Hosed water must stay out of a motor's terminal box, to IP55, at -20 to 40 °C ambient. Please design the seal between box and lid; 30,000 a year.

All sizes are from the common centre of the two:
- Box: flat rim 90 mm square. The opening is 75 mm square with 8.5 mm corner radii; on one side a bay 61 mm wide takes it out to 41 mm from the centre.
- Lid: flat underside with a recess 81 mm square, corner radius 19. Its outer edge leaves 91.5 mm square.
- Screws: four M4 on an 80 mm square. Round each, the lid has a collar 7.5 mm in diameter that holds the two faces 1.2 mm apart. The screw holes go right through the box's rim.

The lid may go on in any of four positions. The seal is glued to it by hand, and the lid must not bow between its screws.

The gap is fixed at 1.2 mm by the collars, so thickness sets the squeeze: a 1.5 mm sheet is pressed by 0.3 / 1.5 = 20%. Soft NBR, about 40 Shore A, seals at that squeeze without lifting the lid's edges between the screws. A flat outline suits a steel-rule die, which is cheap at this number.

The screw holes are open at the bottom, so the seal passes inside them and they stay on the wet side. For that the 90.4 mm square has a notch in each corner. The notches are rounded to 4 mm and fit round the collars with 0.25 mm play, so the collars place the gasket while it is glued.

The inside follows the lid's recess, 81 mm square with 19 mm corners. The web is 4.7 mm along the sides and about 3.2 mm at its narrowest, beside the screws. Over the bay about 4 mm still rests on the rim. All four sides are alike, so the lid seals whichever way it is put on.

The model, in build123d:

```python
"""Lid gasket. It passes inside the screws, so that their holes stay outside the seal."""

from build123d import *

LID_GASKET_W = 90.4
GASKET_T = 1.5
LID_COLLAR_D = 7.5
COLLAR_PLAY = 0.5
LID_SCREWS = 80
LID_ROOM = 81
LID_ROOM_R = 19


def rounded_outline(points, radii):
    """Sketches a polygon; radii rounds its corners, by their index."""
    with BuildSketch() as outline:
        with BuildLine():
            Polyline(*points, close=True)
        make_face()
        for index, radius in radii.items():
            fillet(outline.vertices().sort_by_distance((*points[index], 0))[0], radius)
    return outline.sketch


def notched_square(width, notch_at, radius):
    """(x, y, radius) round a square whose corners give way to four screws."""
    return [(*tuple(Vector(x, y).rotate(Axis.Z, a))[:2], r) for a in range(0, 360, 90)
            for x, y, r in ((width / 2, notch_at, 2), (notch_at, notch_at, radius), (notch_at, width / 2, 2))]


def through_corners(corners):
    return rounded_outline([corner[:2] for corner in corners], {n: corner[2] for n, corner in enumerate(corners)})


LID_GASKET_R = (LID_COLLAR_D + COLLAR_PLAY) / 2
LID_GASKET_CORNERS = notched_square(LID_GASKET_W, LID_SCREWS / 2 - LID_GASKET_R, LID_GASKET_R)

with BuildPart() as gasket:
    with BuildSketch():
        add(through_corners(LID_GASKET_CORNERS))
        RectangleRounded(LID_ROOM, LID_ROOM, LID_ROOM_R, mode=Mode.SUBTRACT)
    extrude(amount=GASKET_T)

result = gasket.part
```
